The truck's 300 kg battery rolls out sideways on five steel rollers. Please design the support for one end of their axles; a second one goes at the other end, so 24 a year.

Take the top of the steel floor plate and the middle of the battery as datum. The axles are 12 mm thick and don't turn. They lie at 0, ±180 and ±360 mm, with their centres 30 mm above the floor. Each stub sticks out 10.9 mm beyond its roller. The rollers are 40 mm in diameter, so the battery's underside passes 50 mm above the floor; the battery is 790 mm long in the direction of travel. As it is drawn out it can balance on one roller for a moment: 2.9 kN, half on each support. Fitters must be able to lift a roller straight out without tools. The bay is dry.

Five axles in a row at one height suggest a single strip on edge, because one cutting program then sets every pitch. I laser-cut it from 7.9 mm S355 and weld it along the floor plate, which carries it over its whole length, so it doesn't bend. The thickness fits the 10.9 mm stub with room at both faces.

The notches are open at the top, so rollers drop in and lift out. They are 12.4 mm wide for the 12 mm axle, and 16 mm deep. Their floor is flat, so an axle rests on a line 7.9 mm long, where the worst 1.47 kN presses with about 1050 MPa (Hertz). That is more than S355 bears elastically, so the axle beds in a little: even at 355 MPa a strip 0.5 mm wide carries it, and that is less than 0.01 mm deep. It does no harm, with 24 mm of steel left below. The bar is 40 mm high, which keeps it 10 mm under the passing battery. At 780 mm long it ends just inside the battery's length. Its upper corners are rounded to 5 mm. Powder coat after welding is enough in a dry bay.

The model, in build123d:

```python
"""Roller bar. The battery's rollers drop into its notches.

Drawn flat: x runs from the battery's middle, y is the height above the ground, and z is the thickness.
The top of the floor plate lies at y = 79.05.
"""

from build123d import *

T8 = 7.94
T19 = 19.05
SILL = 60
FLOOR_TOP = SILL + T19
BATTERY = (790, 306, 560)
BATTERY_Z = 129
BED_ROLLER = (40, 270)
BED_AXLE_D = 12
BED_X = range(-360, 361, 180)
BED_Z = BATTERY_Z - BED_ROLLER[0] / 2
CUT = Mode.SUBTRACT


def rect(x0, x1, y0, y1, radius=0, mode=Mode.ADD):
    with Locations(((x0 + x1) / 2, (y0 + y1) / 2)):
        if radius:
            RectangleRounded(abs(x1 - x0), abs(y1 - y0), radius, mode=mode)
        else:
            Rectangle(abs(x1 - x0), abs(y1 - y0), mode=mode)


def shape(*corners):
    """A flat outline through corners (x, y), or (x, y, radius) where it is rounded."""
    if sum(a[0] * b[1] - b[0] * a[1] for a, b in zip(corners, corners[1:] + corners[:1])) < 0:
        corners = corners[::-1]
    with BuildSketch() as flat:
        Polygon(*[corner[:2] for corner in corners], align=None)
        for x, y, radius in (corner for corner in corners if len(corner) == 3):
            fillet(flat.vertices().sort_by_distance((x, y, 0))[0], radius)
    return flat.sketch


def both_sides(*corners):
    """The right half of an outline, followed by its mirror image."""
    return [*corners, *((-x, *rest) for x, *rest in corners[::-1])]


half, top = BATTERY[0] / 2 - 5, BED_Z + 10
with BuildPart() as bar:
    with BuildSketch():
        add(shape(*both_sides((half, FLOOR_TOP), (half, top, 5))))
        for x in BED_X:
            rect(x - BED_AXLE_D / 2 - 0.2, x + BED_AXLE_D / 2 + 0.2, BED_Z - BED_AXLE_D / 2, top + 5, 3, CUT)
    extrude(amount=T8)

result = bar.part
```
